This bracket is the top of a humanoid's foot: it hangs on the ankle's cross and takes the two rods that tilt the foot. Datum is the ankle centre. The cross is 50 mm long fore and aft. Its 8 mm pins turn in flanged bushes, 10 mm outside and 11 mm long with the 1 mm flange. The rods' ball joints lie 55 mm behind and 59 mm to each side, at ankle height; they are 20 mm wide and sit on 8 mm shoulder screws with a 30 mm shoulder. Below, a force sensor 70 mm across has its face 56 mm under the centre, with four M4 threads on a 56 mm circle, at 45 degrees to the foot's length. With the foot square to the shin, each rod pulls or pushes with 1.02 kN at peak, and the cross then bears down with 2.7 kN. Yearly need: 40.

Three load paths meet here, and joints between them could work loose, so I mill the bracket in one piece from 7075.

A 6 mm base sits on the sensor. Two upright lugs, 10 mm thick and 20 mm wide, stand 26 mm ahead of and behind the centre; the 1 mm beside the cross is filled by the bush flanges. Both bores are reamed in one pass, so they line up.

At the rear a 14 mm thick fork spreads to two ears, 98 mm across their outer faces. Each has a reamed seat 10.2 mm long for its rod's pin. Its arms are weakest just under the ear, where they measure about 7.8 × 14 mm. There 1.02 kN at some 18 mm bends it to roughly 130 MPa at peak, which 7075 stands.

A web 14 mm high ties the fork to the rear lug. A 34 mm hole lightens the base.

The model, in FreeCAD:

```python
"""Foot bracket."""

import math
import FreeCAD as App
import Part
from FreeCAD import Vector

CLEAR = {2: 2.4, 2.5: 2.9, 3: 3.4, 4: 4.5, 5: 5.5, 6: 6.6, 8: 9.0}  # ISO 273, medium
PILOT = 2.2  # with CRANK_T, the length of a pin's seat
ANKLE_Z = 90
CRANK_FACE = 41
CRANK = 55
CRANK_T = 8
PIN = 8
PIN_SEAT = CRANK_T + PILOT
HEEL_T = 14
CROSS = (13, 25, 9)
LUG = 10
BUSH = 10
HEEL_WEB = 14
FOOT_T = 10
SOLE_T = 4
SENSOR = (70, 20)
SENSOR_CIRCLE = 56
BRACKET_T = 6


def polar(r, angle, x=0.0, y=0.0):
    return (x + r * math.cos(math.radians(angle)), y + r * math.sin(math.radians(angle)))


def outline(points):
    """A face in XY through points (a, b) or (a, b, corner radius)."""
    edges, corners = [], []
    for before, p, after in zip(points[-1:] + points[:-1], points, points[1:] + points[:1]):
        at, r = Vector(p[0], p[1], 0), p[2] if len(p) == 3 else 0
        if not r:
            corners.append((at,))
            continue
        u = (Vector(before[0], before[1], 0) - at).normalize()
        v = (Vector(after[0], after[1], 0) - at).normalize()
        half = u.getAngle(v) / 2
        middle = (u + v).normalize()
        corners.append((at + u * (r / math.tan(half)), at + middle * (r / math.sin(half) - r), at + v * (r / math.tan(half))))
    for corner, following in zip(corners, corners[1:] + corners[:1]):
        if len(corner) == 3:
            edges.append(Part.Arc(*corner).toShape())
        if (corner[-1] - following[0]).Length > 1e-6:
            edges.append(Part.LineSegment(corner[-1], following[0]).toShape())
    return Part.Face(Part.Wire(edges))


def both_sides(points):
    """A half outline, and its mirror image about the second axis."""
    return points + [(-p[0], *p[1:]) for p in reversed(points) if p[0]]


def sensor_plate(r0, r1, length, half_width, end, radius, z):
    """Two round ends joined by their tangents, and a tongue to y = end with a cutter's radius in its corners."""
    a = math.degrees(math.acos((r0 - r1) / length))
    cx = half_width + radius
    cy = math.sqrt((r0 + radius) ** 2 - cx ** 2)
    turn = math.degrees(math.atan2(cy, cx))
    right = [
        Vector(half_width, end, z),
        Vector(half_width, cy, z),
        Vector(*polar(radius, 180 + turn / 2, cx, cy), z),
        Vector(*polar(r0, turn), z),
        Vector(r0, 0, z),
        Vector(*polar(r0, a - 90), z),
        Vector(*polar(r1, a - 90, 0, -length), z),
    ]
    left = [Vector(-p.x, p.y, p.z) for p in right]
    edges = [
        Part.LineSegment(right[0], right[1]),
        Part.Arc(right[1], right[2], right[3]),
        Part.Arc(right[3], right[4], right[5]),
        Part.LineSegment(right[5], right[6]),
        Part.Arc(right[6], Vector(0, -length - r1, z), left[6]),
        Part.LineSegment(left[6], left[5]),
        Part.Arc(left[5], left[4], left[3]),
        Part.Arc(left[3], left[2], left[1]),
        Part.LineSegment(left[1], left[0]),
        Part.LineSegment(left[0], right[0]),
    ]
    return Part.Face(Part.Wire([e.toShape() for e in edges]))


SENSOR_TOP = SOLE_T + FOOT_T + SENSOR[1] - ANKLE_Z

base, top, gap, ear = SENSOR_TOP, SENSOR_TOP + BRACKET_T, CROSS[1] + 1, CRANK_FACE + CRANK_T
near, far, inside = CRANK - HEEL_T / 2, CRANK + HEEL_T / 2, ear - PIN_SEAT

plate = sensor_plate(SENSOR[0] / 2, 18, gap - 4, 20, far, 6.5, base).extrude(Vector(0, 0, BRACKET_T))

lugs = []
for y in (-gap - LUG, gap):
    a, b, c, d = Vector(BUSH, y, top), Vector(BUSH, y, 0), Vector(-BUSH, y, 0), Vector(-BUSH, y, top)
    edges = [Part.LineSegment(a, b), Part.Arc(b, Vector(0, y, BUSH), c), Part.LineSegment(c, d), Part.LineSegment(d, a)]
    lugs.append(Part.Face(Part.Wire([e.toShape() for e in edges])).extrude(Vector(0, LUG, 0)))

heel = outline(both_sides([(20, base), (20, top, 6.5), (ear, -9), (ear, 8), (inside, 8), (inside, -11, 6.5), (9, top + HEEL_WEB, 6.5)]))
heel.rotate(Vector(0, 0, 0), Vector(1, 0, 0), 90)
heel.translate(Vector(0, near, 0))
heel = heel.extrude(Vector(0, HEEL_T, 0))

web = outline(both_sides([(BUSH, gap + LUG), (BUSH, near, 6.5), (BUSH + 7, near), (BUSH + 7, CRANK)]))
web.translate(Vector(0, 0, top))
web = web.extrude(Vector(0, 0, HEEL_WEB))

bracket = plate.multiFuse(lugs + [heel, web]).removeSplitter()

holes = [
    Part.makeCylinder(34 / 2, BRACKET_T, Vector(0, 0, base)),
    Part.makeCylinder(BUSH / 2, 2 * (gap + LUG) + 1, Vector(0, -gap - LUG - 0.5, 0), Vector(0, 1, 0)),
]
for k in range(4):
    x, y = polar(SENSOR_CIRCLE / 2, 45 + 90 * k)
    holes.append(Part.makeCylinder(CLEAR[4] / 2, BRACKET_T + 1.5, Vector(x, y, base - 1)))
for way in (1, -1):
    holes.append(Part.makeCylinder(PIN / 2, PIN_SEAT + 1.5, Vector(way * (ear + 0.5), CRANK, 0), Vector(-way, 0, 0)))

result = bracket.cut(holes)
Part.show(result)
```
